- Guides two gripper jaws and holds the lower end of the pinion that drives them.
- Datum: underside z = 0, pinion axis at the centre; jaws travel along y.
- Sliders: T-shaped, 66 mm long, centred at x = ±15.5. Head 15 × 7.38 mm, its underside near z = 6.3; stem 6.88 mm wide, leaving downwards. Each presses up and down with 280 N near its ends.
- Each slider is stopped at full opening by a 4 mm shoulder screw (M3 end) at (±23, 0).
- Pinion: 20 mm across, z = 6.2 to 14.7. Its journal runs in a bush of 12 mm outside diameter, 5 long, and takes a key from below.
- Gear plate on top: spigot 26 × 4 mm with a 1 mm O-ring; M3 screws at (±4, ±25).
- Housing on top: opening 54 × 62 mm, R11 corners, sealed; M4 threads at (±27, ±33); 3 mm dowels at (22, 39) and (-22, -39).
- At most 125 mm across. Chips and coolant. 500 a year.

The sliders' end loads and constant rubbing decide this part. I mill it from 7075 plate and hard anodise it, which gives the ground steel sliders a hard face without liners.

It is 108 mm across, 66 over the flats and 20 high. Each T-slot is 15.2 × 7.5 mm over a 7 mm neck, with ledges 6.2 mm thick. The slots run right through, so a T-cutter passes from end to end and chips can leave.

The pinion's room, 20.6 mm across, breaks into both slots so that the teeth meet the racks. Below it are the bush seat and a 10.6 mm hole for the key. Two 3 mm drains also take a grease nozzle.

The stop screws seat against the slot roofs in blind threads, so they open no path into the housing. The seal groove passes inside the housing screws. Above the stop screws' threads 0.8 mm of metal is left, and the slot roof is 1.9 mm thick under the gear plate's spigot.

CAD program (CadQuery, mm):

```python
"""Guide base."""

import math
import cadquery as cq

PITCH = {2: 0.4, 2.5: 0.45, 3: 0.5, 4: 0.7, 5: 0.8, 12: 1.5}
CLEAR = {2: 2.2, 2.5: 2.9, 3: 3.4, 4: 4.5, 6: 6.6}
DRILL_POINT = 140
LEAD_IN, SEAM_EDGE = 0.4, 0.25
M4_BORE_D, M4_BORE_H = 7.5, 4.3
BASE_R, BASE_W, BASE_H, CORNER_R, BASE_EDGE_R = 54, 66, 20, 6, 2
SLOT_X, SLOT_W, SLOT_H, NECK_W, NECK_H = 15.5, 15.2, 7.5, 7, 6.2
LEDGE_CHAMFER, SLOT_EDGE = 0.3, 0.3
PINION_ROOM_D, PINION_ROOM_Z = 20.6, 5.8
BUSH = (10, 12, 5)
KEY_HOLE_D = 10.6
DRAINS, DRAIN_D = [(0, -8.7), (0, 8.7)], 3  # in the floor of the pinion's room; they also take a grease nozzle
BASE_SCREWS = [(x, y) for x in (-27, 27) for y in (-33, 33)]
DOWELS = [(22, 39), (-22, -39)]
DOWEL_D = 3
DOWEL_IN_BASE = 3.5
DOWEL_TIGHT_D = DOWEL_D - 0.02
STOP_D = 4
STOP_M = 3
STOP_THREAD = 4
STOP_PLAY = 0.1
STOP_X, STOP_BORE_D, STOP_BORE_H = 23, 6.4, 4
STOPS = [(STOP_X, 0), (-STOP_X, 0)]
STOP_TAPPED, STOP_DRILLED = STOP_THREAD + 1.5 * PITCH[STOP_M], STOP_THREAD + 3 * PITCH[STOP_M]
RIB_POCKET, RIB_POCKET_Y = (10, 12, 16), 43
CAVITY = (54, 62, 11)
BASE_SEAL = (CAVITY, 1.5, 2, 1.15)
GROOVE_OUT = 2
PLATE_SPIGOT_D = 26
PLATE_SPIGOT_H = 4
PLATE_THREAD = 8
PLATE_SCREWS = [(x, y) for x in (-4, 4) for y in (-25, 25)]
SPIGOT_GROOVE_D = 27.5
SPIGOT_GROOVE_H = 1.5


def facing_up(z):
    return cq.Workplane("XY", origin=(0, 0, z))


def facing_down(z):
    return cq.Workplane(cq.Plane(origin=(0, 0, z), xDir=(1, 0, 0), normal=(0, 0, -1)))


def is_rim(edge, d, z):
    """A round edge of that diameter at that height."""
    return edge.geomType() == "CIRCLE" and abs(edge.radius() - d / 2) < 1e-3 and abs(edge.Center().z - z) < 1e-3


def drill_depth(size, thread):
    """Depth of the full diameter under a blind thread."""
    return thread + 2.5 * PITCH[size]


def drill_tip(d):
    return d / 2 / math.tan(math.radians(DRILL_POINT / 2))


def blind_hole(d, depth, pilot_d, pilot_depth):
    """A tapped or reamed hole over its drilled pilot, from z = 0 down."""
    return (
        cq.Workplane("XZ")
        .polyline([
            (0, 0),
            (0, -pilot_depth - drill_tip(pilot_d)),
            (pilot_d / 2, -pilot_depth),
            (pilot_d / 2, -depth),
            (d / 2, -depth),
            (d / 2, 0),
        ])
        .close()
        .revolve(360, (0, 0, 0), (0, 1, 0))
        .val()
    )


def tapped_hole(size, thread):
    return blind_hole(size, thread, size - PITCH[size], drill_depth(size, thread))


def dowel_hole(d, depth):
    return blind_hole(d, depth, DOWEL_D - 0.2, depth + 0.6)


def opening(sizes, out=0):
    """The housing's opening, grown by so much."""
    length, width, radius = sizes
    return cq.Sketch().rect(length + 2 * out, width + 2 * out).vertices().fillet(radius + out)


def seal_groove(seal):
    """From z = 0 down."""
    sizes, _, width, depth = seal
    inside = cq.Workplane("XY").placeSketch(opening(sizes, GROOVE_OUT - width / 2)).extrude(-depth)
    return cq.Workplane("XY").placeSketch(opening(sizes, GROOVE_OUT + width / 2)).extrude(-depth).cut(inside)


def t_slots():
    """Both T-slots from their ends; the necks run out below the base."""
    end = cq.Workplane("XZ", origin=(0, BASE_R, 0))
    necks = end.pushPoints([(x, 0) for x in (-SLOT_X, SLOT_X)]).rect(NECK_W, 2 * NECK_H).extrude(2 * BASE_R)
    slots = (
        end.pushPoints([(x, NECK_H + SLOT_H / 2) for x in (-SLOT_X, SLOT_X)])
        .rect(SLOT_W, SLOT_H)
        .extrude(2 * BASE_R)
    )
    return necks.union(slots)


def make_guide_base():
    roof = NECK_H + SLOT_H
    base = (
        cq.Workplane("XY")
        .circle(BASE_R)
        .extrude(BASE_H)
        .intersect(cq.Workplane("XY").box(BASE_W, 2 * BASE_R + 2, 3 * BASE_H))
        .edges("|Z")
        .fillet(CORNER_R)
    )
    base = base.faces("<Z").edges().fillet(BASE_EDGE_R)
    base = base.faces(">Z").edges().chamfer(SEAM_EDGE)

    # T-slots, with a lead-in round each mouth
    base = base.cut(t_slots())
    base = (
        base.edges()
        .filter(lambda e: abs(e.Center().y) > 45 and BASE_EDGE_R + 1 < e.Center().z < roof + 0.1)
        .chamfer(SLOT_EDGE)
    )
    ledges = (
        cq.Sketch()
        .push([(x, NECK_H - LEDGE_CHAMFER) for x in (-SLOT_X, SLOT_X)])
        .trapezoid(NECK_W + 2 * LEDGE_CHAMFER, 2 * LEDGE_CHAMFER, 45, angle=180)
    )
    base = base.cut(cq.Workplane("XZ", origin=(0, BASE_R, 0)).placeSketch(ledges).extrude(2 * BASE_R))

    # Seat of the plate and its O-ring, room for the pinion, seat of its bush, drains
    base = base.cut(seal_groove(BASE_SEAL).translate((0, 0, BASE_H)))
    base = base.copyWorkplane(facing_up(BASE_H)).hole(SPIGOT_GROOVE_D, SPIGOT_GROOVE_H)
    base = base.copyWorkplane(facing_up(BASE_H)).cboreHole(
        PINION_ROOM_D, PLATE_SPIGOT_D, PLATE_SPIGOT_H + LEAD_IN, BASE_H - PINION_ROOM_Z
    )
    base = base.copyWorkplane(facing_up(PINION_ROOM_Z)).cboreHole(KEY_HOLE_D, BUSH[1], BUSH[2], PINION_ROOM_Z)
    base = (
        base.edges()
        .filter(lambda e: is_rim(e, SPIGOT_GROOVE_D, BASE_H) or is_rim(e, BUSH[1], PINION_ROOM_Z))
        .chamfer(LEAD_IN)
    )
    base = base.copyWorkplane(facing_up(PINION_ROOM_Z)).pushPoints(DRAINS).hole(DRAIN_D, PINION_ROOM_Z)

    base = (
        base.copyWorkplane(facing_up(BASE_H))
        .pushPoints([(0, -RIB_POCKET_Y), (0, RIB_POCKET_Y)])
        .slot2D(RIB_POCKET[1], RIB_POCKET[0], 90)
        .cutBlind(-RIB_POCKET[2])
    )
    base = base.copyWorkplane(facing_down(0)).pushPoints(BASE_SCREWS).cboreHole(CLEAR[4], M4_BORE_D, M4_BORE_H)

    thread = tapped_hole(3, PLATE_THREAD)
    base = base.copyWorkplane(facing_up(BASE_H)).pushPoints(PLATE_SCREWS).cutEach(lambda loc: thread.moved(loc), True)
    dowel = dowel_hole(DOWEL_TIGHT_D, DOWEL_IN_BASE)
    base = base.copyWorkplane(facing_up(BASE_H)).pushPoints(DOWELS).cutEach(lambda loc: dowel.moved(loc), True)

    base = (
        base.copyWorkplane(facing_down(0))
        .pushPoints(STOPS)
        .cboreHole(STOP_D + STOP_PLAY, STOP_BORE_D, STOP_BORE_H, roof)
    )
    base = (
        base.copyWorkplane(facing_down(roof))
        .pushPoints(STOPS)
        .cboreHole(STOP_M - PITCH[STOP_M], STOP_M, STOP_TAPPED, STOP_DRILLED)
    )
    return base


result = make_guide_base()
```
